This is the core of a four-blade model rotor that turns anticlockwise seen from above. The datum is the hub's centre, on the axis. Four flat foam blades, 4 mm thick, start 9 mm from the axis at 90° to each other, each set 8° leading edge down. They are 17 mm wide at the root and widen to 42 mm at 21.5 mm out. A 1 mm carbon rod in each, 7 mm ahead of the blade's centreline and 1.3 mm above its middle plane, can run on inwards. Flat discs of 58 mm diameter are glued above and below and must not touch the blades. A 4.7 mm brass tube passes up the axis. Each blade lifts 0.63 N, which is 91 N mm at its root. Ten a year.

The foam can't carry the root moment, so the rod must, and it needs a deep socket in something light. Spruce does that and saws easily.

The block is 28 × 28 × 10 mm. Its height comes from the blades: at 8° a 42 mm blade reaches 21 sin 8° + 2 cos 8° = 4.9 mm from the middle plane, just inside the discs at 5 mm.

A slot 4.1 mm wide in each side sets the pitch, with its floor 9 mm from the axis. At the corners the slots leave about 1 mm of wood, which the glued discs back up.

From each floor a 1.2 mm socket goes 12 mm in. Because the rods are offset by 7 mm, the four sockets pass round the 4.8 mm centre hole with about 4 mm of wood between. The root moment bears on the socket with 6 × 91 / (1.2 × 12²) = 3.2 MPa.

The direction of the slots makes the block left-handed.

CAD program (FreeCAD, mm):

```python
"""Left pitch block."""

from math import radians, tan
import FreeCAD as App
import Part
from FreeCAD import Vector

GLUE = 0.1  # play of a glued seat
LEFT, RIGHT = -1, 1
BLADES = 4
BLADE_T = 4
BLADE_PITCH = 8
BLADE_ROOT = 9
ROD_D = 1
ROD_AHEAD = 7
ROD_GROOVE = 1.2
ROD_SOCKET_D, ROD_SOCKET_L = 1.2, 12  # the rod runs on into the block, bedded in epoxy
ROD_RISE = (BLADE_T + ROD_D) / 2 - ROD_GROOVE
BLOCK_W, BLOCK_H = 28, 10
TUBE_D = 4.7
DRILL_POINT = 118


def drilled(d, depth):
    """A blind hole with its drill's point, down from z = 0."""
    point = d / 2 / tan(radians(DRILL_POINT / 2))
    hole = Part.makeCylinder(d / 2, depth, Vector(0, 0, -depth))
    return hole.fuse(Part.makeCone(0, d / 2, point, Vector(0, 0, -depth - point)))


def blade_seats(side):
    """On the hub, leading edges down. The left rotor turns anticlockwise from above; the right one has its blades turned over."""
    pitch = App.Rotation(Vector(1, 0, 0), 180 + BLADE_PITCH if side == RIGHT else -BLADE_PITCH)
    return [App.Placement(Vector(), App.Rotation(Vector(0, 0, 1), k * 360 / BLADES) * pitch) for k in range(BLADES)]


def rod_socket(seat):
    """The mouth of a rod's socket, in the floor of its slot; z points along the blade."""
    return seat * App.Placement(Vector(BLADE_ROOT, ROD_AHEAD, ROD_RISE), App.Rotation(Vector(0, 1, 0), 90))


side = LEFT

block = Part.makeBox(BLOCK_W, BLOCK_W, BLOCK_H, Vector(-BLOCK_W / 2, -BLOCK_W / 2, -BLOCK_H / 2))
block = block.cut(Part.makeCylinder((TUBE_D + GLUE) / 2, BLOCK_H + 2, Vector(0, 0, -BLOCK_H / 2 - 1)))
slot = Part.makeBox(BLOCK_W, 2 * BLOCK_W, BLADE_T + GLUE, Vector(BLADE_ROOT, -BLOCK_W, -(BLADE_T + GLUE) / 2))
socket = drilled(ROD_SOCKET_D, ROD_SOCKET_L)
for seat in blade_seats(side):
    block = block.cut(slot.transformed(seat.toMatrix()))
    block = block.cut(socket.transformed(rod_socket(seat).toMatrix()))

result = block.removeSplitter()
Part.show(result)
```
